This is the foot of a floor-mounted robot arm; 600 are needed a year. Positions are from the swing axis at floor level, y to the rear.

- Floor plate: eight M20 at (±252, ±190) and (±190, ±252), screwed in from above; 35 mm locating sleeves at (-252, -190) and (252, 190).
- Swing reducer: its standing part, 400 mm across, seats 184 mm up with 18 M16 on a 340 circle. Its 520 mm case turns above 192 mm. An 8 mm pin in the base clocks the standing part, and spent grease leaves through an M12 port below the seat.
- A cable pipe of 88 mm bore stands on the axis, with a 112 × 12 mm collar under the reducer.
- A connector panel of 430 × 210 mm is screwed on at y = 560, its centre 120 mm up.
- A cable entry frame of 140 × 104 mm closes the way from the connector room to the hollow under the deck. It is held by four M6 on the room's front wall, at y = 320, its centre at x = -80 and 78 mm up.
- A sliding stop block, with a foot 128 × 64 × 60 mm, needs 132 mm of free way on each side along x at y = 333, its foot's top at 239 mm. A crash puts 120 kN on the end of its way.
- A keeper plate of 428 × 116 × 20 mm lies over the block's foot, held by 16 M12, since a crash also tips the block.
- Tilting moment 20 kN m at rest, about 40 in a hard stop.
- Factory floor, IP54.

The base is a hollow box with heavy local seats, so I sand-cast it in iron. Grey iron is cheap and easy to cast, and the arm's own loads are low: even 40 kN m puts about 30 kN on the worst anchor.

The walls are 16 mm thick and the deck 22. Under the reducer the metal is 41 mm deep, which gives the M16 screws full threads. Eight 64 mm bosses carry the anchors, and open shafts above them let the bolts in from the top. Only these bosses touch the floor, since the walls end 5 mm higher. So just eight small faces are milled underneath, and the base can't rock on its rim.

The connector room is cast on behind. Its roof carries the stop's trough, a milled slot 392 mm long, whose closed ends, about 26 mm thick, take the crash in bending and shear. Whether grey iron stands that without cracking is for a crash test to show. Cables leave the room through a window, run under the deck and rise through the centre.

CAD program (CadQuery, mm):

```python
"""Base."""

from math import cos, pi, radians, sin, tan
import cadquery as cq

OVERRUN = 2  # from the controller's limits to the buffers


def polar(radius, angle):
    return radius * cos(radians(angle)), radius * sin(radians(angle))


def bolt_circle(d, count, first=0):
    return [polar(d / 2, first + 360 * k / count) for k in range(count)]


def grid(xs, ys):
    return [(x, y) for x in xs for y in ys]


STOCK, DRAFT, LEAD_IN, EDGE = 3, 1.5, 1, 0.5  # machining stock and draft of castings; chamfers of seats and of turned edges
PITCH = {6: 1, 12: 1.75}
TAP_DRILL = {6: 5, 12: 10.2}
OUTLET_SCREW = {12: 16}  # by thread, the length of the screw that closes a grease outlet
TOOLING = 6.6
DOWEL_D, DOWEL_IN = 8, 11  # and how much of it is pressed in

CARRIER_D, CARRIER_BOLTS, CARRIER_THREAD = 400, bolt_circle(340, 18), 16  # of the swing reducer
WAYS_FIRST = 10
BASE_HALF, BASE_CORNER, BASE_HEIGHT, BASE_WALL, BASE_DECK, FOOT_RISE = 310, 120, 165, 16, 22, 5
DRUM_D, DRUM_TOP, BASE_MARK_ANGLE = 540, 189, 135
DRAIN_RADIUS, DRAIN_D, DRAIN_DEPTH, DRAIN_MOUTH, DRAIN_THREAD = 150, 32, 9, 279, 12  # at the lowest point of the swing reducer
DRAIN_PAD = (30, 36, 5)
BOX_HALF, BOX_FRONT, BOX_REAR, BOX_HEIGHT = 228, 280, 560, 236
WINDOW = (364, 144)
WINDOW_UP = 120
FOAM_BAND = 14
FOAM_SEAT = 2
TRANSIT = (140, 104)
TRANSIT_WINDOW = (96, 72)
TRANSIT_SCREWS = grid((-60, 60), (-20, 20))
TRANSIT_AT = cq.Plane(origin=(-80, BASE_HALF + 10, 78), xDir=(1, 0, 0), normal=(0, 1, 0))
NOTCH = 24, 75
SWING_SEAT, SWING_PLAY = 184, 0.16  # the swing reducer's seats are milled, and so opened by what milling scatters
PIPE_BORE = 88
PIPE_COLLAR = 112
PIPE_SUNK = 12
ANCHORS = grid((-252, 252), (-190, 190)) + grid((-190, 190), (-252, 252))  # for M20
ANCHOR_BOSS, ANCHOR_SEAT = 64, 60
ANCHOR_SLEEVE = 35, 12  # two feet take the floor plate's locating sleeves
PANEL_AT = cq.Plane(origin=(0, BOX_REAR, WINDOW_UP), xDir=(-1, 0, 0), normal=(0, 1, 0))
PANEL_SCREWS = grid((-203, 0, 203), (-93, 93))
STRIKER_HALF = 4.5
STOP_FOOT = (128, 64, 4)
STOP_NOSE = (44, 30, 10)
FOOT_HEIGHT = 60
STOP_PLAY = 0.3
CRUSH_LENGTH = 100
CRUSH_SUNK = 34
STOP_PAD = 42, 5  # it quiets the block in daily work
TROUGH = (428, 116, 24)
TROUGH_AT = (0, 333, BOX_HEIGHT + STOCK)
KEEPER_SCREWS = grid((-190, -80, -48, -16, 16, 48, 80, 190), (-45, 45))  # close together where the block's heel lifts
STOP_AT = (0, TROUGH_AT[1], TROUGH_AT[2] - FOOT_HEIGHT - STOP_PLAY)


def outline(points):
    return cq.Sketch().face(cq.Wire.makePolygon([(x, y, 0) for x, y in points], close=True))


def oblong(width, height, radius):
    return cq.Sketch().rect(width, height).vertices().fillet(radius)


def spin(points):
    """Revolves an outline of (radius, z) about z."""
    return cq.Workplane("XZ").polyline(points).close().revolve(360, (0, 0, 0), (0, 1, 0))


def block(xs, ys, zs):
    size = (xs[1] - xs[0], ys[1] - ys[0], zs[1] - zs[0])
    return cq.Workplane("XY").box(*size, centered=False).translate((xs[0], ys[0], zs[0]))


def drafted(shape, z0, z1, at, angle=DRAFT):
    """Draws shape(inset) from z0 to z1, narrowing by the draft."""
    end = shape(abs(z1 - z0) * tan(radians(angle))).moved(cq.Location((0, 0, z1 - z0)))
    return cq.Workplane("XY", origin=(at[0], at[1], at[2] + z0)).placeSketch(shape(0), end).loft(ruled=True)


def spread(tool, spots, plane="XY"):
    """Copies of a tool at the spots of a plane."""
    shape = tool.val()
    return cq.Workplane(plane).pushPoints(spots).eachpoint(lambda spot: shape.moved(spot), True)


def seat(d, depth):
    """Half the section of a bore with a lead-in."""
    r = d / 2
    return [(0, -depth), (r, -depth), (r, -LEAD_IN), (r + LEAD_IN, 0), (0, 0)]


def blind(d, depth, core_d, bore):
    """A hole that is finished to depth, and drilled as deep as bore."""
    r, core = d / 2, core_d / 2
    return spin([(0, 0), (r, 0), (r, -depth), (core, -depth), (core, -bore), (0, -bore - core / tan(radians(59)))])


def tapped(d, depth):
    return blind(d, depth, TAP_DRILL[d], depth + 3 * PITCH[d])


def to_drain(shape):
    """Turns what is drawn along x to the side of the drain."""
    return shape.rotate((0, 0, 0), (0, 0, 1), -WAYS_FIRST)


def stop_travel():
    """How far the striker on the turning arm has pushed the block when the swing stands at its overrun."""
    (length, width, corner), angle = STOP_NOSE, radians(STRIKER_HALF + OVERRUN)
    return round(length / 2 - corner + (corner + (TROUGH_AT[1] + width / 2 - corner) * sin(angle)) / cos(angle))


STOP_REACH = stop_travel() + CRUSH_LENGTH - CRUSH_SUNK + STOP_PAD[1]  # of the block, once the steel tube in its end has crumpled in a crash


def grown(size, spare):
    """An oblong that is larger all round by spare."""
    return oblong(size[0] + 2 * spare, size[1] + 2 * spare, size[2] + spare)


def stop_way(stock=0):
    return grown((STOP_FOOT[0] + 2 * STOP_REACH, STOP_FOOT[1] + STOP_PLAY, 10), -stock)


def base_plan(inset):
    a, b, r = BASE_HALF - inset, BASE_HALF - BASE_CORNER - inset * tan(pi / 8), 26 - inset
    return outline([(a, b), (b, a), (-b, a), (-a, b), (-a, -b), (-b, -a), (b, -a), (a, -b)]).vertices().fillet(r)


def box_plan(inset, front):
    half, rear = BOX_HALF - inset, BOX_REAR + 30
    return outline([(-half, front), (half, front), (half, rear), (-half, rear)]).vertices("<Y").fillet(18)


def foam_outline(spare=0):
    return oblong(*(size + 2 * (FOAM_BAND + spare) for size in WINDOW), 30)


def behind(y):
    return block((-BASE_HALF, BASE_HALF), (y, y + 100), (-50, BOX_HEIGHT + 10))


def base_outside():
    foot = cq.Workplane("XY", origin=(0, 0, -STOCK))
    box = (
        foot.placeSketch(box_plan(0, BOX_FRONT))
        .extrude(BOX_HEIGHT + STOCK, taper=DRAFT)
        .faces(">Z").edges().fillet(8)
    )
    neck = (
        cq.Workplane("XY", origin=(0, 0, -STOCK))
        .placeSketch(box_plan(6, BOX_FRONT - 50))
        .extrude(BASE_HEIGHT - 12, taper=DRAFT)
    )
    plinth = (
        cq.Workplane("XY", origin=(0, 0, -STOCK))
        .placeSketch(base_plan(0))
        .extrude(BASE_HEIGHT + STOCK, taper=DRAFT)
        .faces(">Z").edges().fillet(10)
    )
    drum_foot = DRUM_D / 2 + (DRUM_TOP - BASE_HEIGHT + 1) * tan(radians(20))
    drum = spin([(0, BASE_HEIGHT - 1), (drum_foot, BASE_HEIGHT - 1), (DRUM_D / 2, DRUM_TOP), (0, DRUM_TOP)])
    mark = (  # on a cast flat
        block((-12, 12), (-25, 25), (0, 2))
        .translate((9, 0, -EDGE))
        .rotate((0, 0, 0), (0, 1, 0), 90 - 20)
        .translate((DRUM_D / 2, 0, DRUM_TOP))
        .rotate((0, 0, 0), (0, 0, 1), BASE_MARK_ANGLE)
    )
    plinth = plinth.union(drum).cut(mark)

    drain_pad = to_drain(drafted(lambda inset: grown(DRAIN_PAD, inset), DRUM_TOP - 2, BASE_HEIGHT - 1,
                                 (DRAIN_MOUTH + STOCK - DRAIN_PAD[0] / 2, 0, 0), angle=1))
    trough = drafted(lambda inset: grown(TROUGH, inset), STOCK, BASE_HEIGHT - 16 - TROUGH_AT[2], TROUGH_AT, angle=1)
    way = drafted(lambda inset: stop_way(STOCK - inset), STOCK, FOOT_HEIGHT + STOCK + 1, STOP_AT, angle=1)
    return box.union(neck).cut(behind(BOX_REAR)).union(plinth).union(drain_pad).union(trough).cut(way)


def base_room():
    ceiling = BASE_HEIGHT - BASE_DECK
    room = (
        cq.Workplane("XY", origin=(0, 0, FOOT_RISE + BASE_WALL))
        .placeSketch(box_plan(BASE_WALL, BASE_HALF))
        .extrude(BOX_HEIGHT - FOOT_RISE - 2 * BASE_WALL, taper=DRAFT)
        .cut(behind(BOX_REAR - BASE_DECK))
    )
    transit_pad = (
        cq.Workplane(TRANSIT_AT).workplane(offset=-12)
        .placeSketch(oblong(TRANSIT[0] + 4, TRANSIT[1] + 4, 8)).extrude(12)
    )
    x, y, z = STOP_AT
    stop_bed = block((-BOX_HALF, BOX_HALF), (y - TROUGH[1] / 2, y + TROUGH[1] / 2), (z - BASE_DECK, z + FOOT_HEIGHT))
    room = room.cut(transit_pad).cut(stop_bed)

    hollow = cq.Workplane("XY").placeSketch(base_plan(BASE_WALL)).extrude(ceiling, taper=DRAFT)
    transit_window = (
        cq.Workplane(TRANSIT_AT).workplane(offset=-40)
        .placeSketch(oblong(*TRANSIT_WINDOW, 16)).extrude(41)
    )
    under = block((-BASE_HALF - 20, BASE_HALF + 20), (-BASE_HALF - 30, BOX_REAR + 20), (-40, FOOT_RISE))
    pipe = cq.Workplane("XY", origin=(0, 0, ceiling - 1)).circle(PIPE_BORE / 2).extrude(DRUM_TOP + 31 - ceiling)
    window = (
        cq.Workplane(PANEL_AT).workplane(offset=-BASE_DECK - 1)
        .placeSketch(oblong(*WINDOW, 20)).extrude(BASE_DECK + 2)
    )
    foam = cq.Workplane(PANEL_AT).workplane(offset=-FOAM_SEAT).placeSketch(foam_outline(1)).extrude(FOAM_SEAT + 1)
    notch = (
        cq.Workplane("XZ", origin=(0, 30 - BASE_HALF, NOTCH[1] / 2 - 10))
        .placeSketch(oblong(NOTCH[0], NOTCH[1] + 20, 10)).extrude(50)
    )
    for part in (hollow, transit_window, under, pipe, window, foam, notch):
        room = room.union(part)

    root = ANCHOR_BOSS / 2 + (ceiling + 1 + STOCK) * tan(radians(DRAFT))
    boss = (
        spin([(0, -STOCK), (ANCHOR_BOSS / 2, -STOCK), (root, ceiling + 1), (0, ceiling + 1)])
        .faces("<Z").edges().fillet(7)
    )
    well = spin([(0, -10), (10, -10), (10, ANCHOR_SEAT + STOCK), (21, ANCHOR_SEAT + STOCK),
                 (21, BASE_HEIGHT + 40), (0, BASE_HEIGHT + 40)])
    return room.cut(spread(boss, ANCHORS)).union(spread(well, ANCHORS))


def make_base():
    base = base_outside().cut(base_room())
    base = base.cut(cq.Workplane("XY", origin=TROUGH_AT).placeSketch(grown(TROUGH, STOCK)).extrude(STOCK + 1))
    base = base.cut(cq.Workplane("XY", origin=STOP_AT).placeSketch(stop_way()).extrude(FOOT_HEIGHT + 1))
    base = base.newObject(base.faces(">Z").val().outerWire().Edges()).chamfer(EDGE)

    # the milled seat of the drain's screw
    drain_face = BASE_HEIGHT + EDGE
    base = base.cut(to_drain(block((DRAIN_MOUTH, DRAIN_MOUTH + 2 * STOCK), (-DRAIN_PAD[1], DRAIN_PAD[1]),
                                   (drain_face, drain_face + DRUM_TOP - BASE_HEIGHT))))

    feet = cq.Workplane("XY").pushPoints(ANCHORS).circle(ANCHOR_BOSS / 2 + 4).extrude(-STOCK - 1)
    datums = spread(spin([(r, -z) for r, z in seat(*ANCHOR_SLEEVE)]), [ANCHORS[0], ANCHORS[3]])
    base = base.cut(feet).cut(datums)

    carrier_seat = spin(seat(CARRIER_D + SWING_PLAY, DRUM_TOP - SWING_SEAT)).translate((0, 0, DRUM_TOP))
    collar_seat = spin(seat(PIPE_COLLAR, PIPE_SUNK)).translate((0, 0, SWING_SEAT))
    # the pin that clocks the flange: midway between two screws
    pin = blind(DOWEL_D, DOWEL_IN + 1, DOWEL_D - 0.2, DOWEL_IN + 3).translate((*polar(170, 10), SWING_SEAT))
    base = base.cut(carrier_seat).cut(collar_seat).cut(pin)

    top = ANCHOR_SEAT + STOCK
    anchors = spread(spin([(0, 0), (12, 0), (12, ANCHOR_SEAT), (19, ANCHOR_SEAT), (19, top), (0, top)]), ANCHORS)
    r, ceiling = CARRIER_THREAD / 2, BASE_HEIGHT - BASE_DECK
    taps = spread(spin([(0, ceiling), (r + EDGE, ceiling), (r, ceiling + EDGE), (r, SWING_SEAT), (0, SWING_SEAT)]),
                  CARRIER_BOLTS)
    panel_taps = spread(tapped(6, 12), PANEL_SCREWS, PANEL_AT)
    tooling = (
        cq.Workplane("XY", origin=(0, 0, DRUM_TOP))
        .pushPoints(bolt_circle(470, 4, 45)).circle(TOOLING / 2).extrude(ceiling - DRUM_TOP)
    )
    transit_taps = spread(tapped(6, 15), TRANSIT_SCREWS, TRANSIT_AT)
    keeper_taps = spread(tapped(12, 28), KEEPER_SCREWS).translate(TROUGH_AT)
    for holes in (anchors, taps, panel_taps, tooling, transit_taps, keeper_taps):
        base = base.cut(holes)

    # the pocket and the port by which spent grease leaves
    sump = (
        cq.Workplane("XY", origin=(DRAIN_RADIUS, 0, SWING_SEAT))
        .circle(DRAIN_D / 2).extrude(-DRAIN_DEPTH - DRAIN_THREAD / 2)
    )
    port = (
        blind(DRAIN_THREAD, OUTLET_SCREW[DRAIN_THREAD] + 3, TAP_DRILL[DRAIN_THREAD],
              DRAIN_MOUTH - DRAIN_RADIUS - DRAIN_D / 2 + 3)
        .rotate((0, 0, 0), (0, 1, 0), 90)
        .translate((DRAIN_MOUTH, 0, SWING_SEAT - DRAIN_DEPTH))
    )
    return base.cut(to_drain(sump)).cut(to_drain(port))


result = make_base()
```
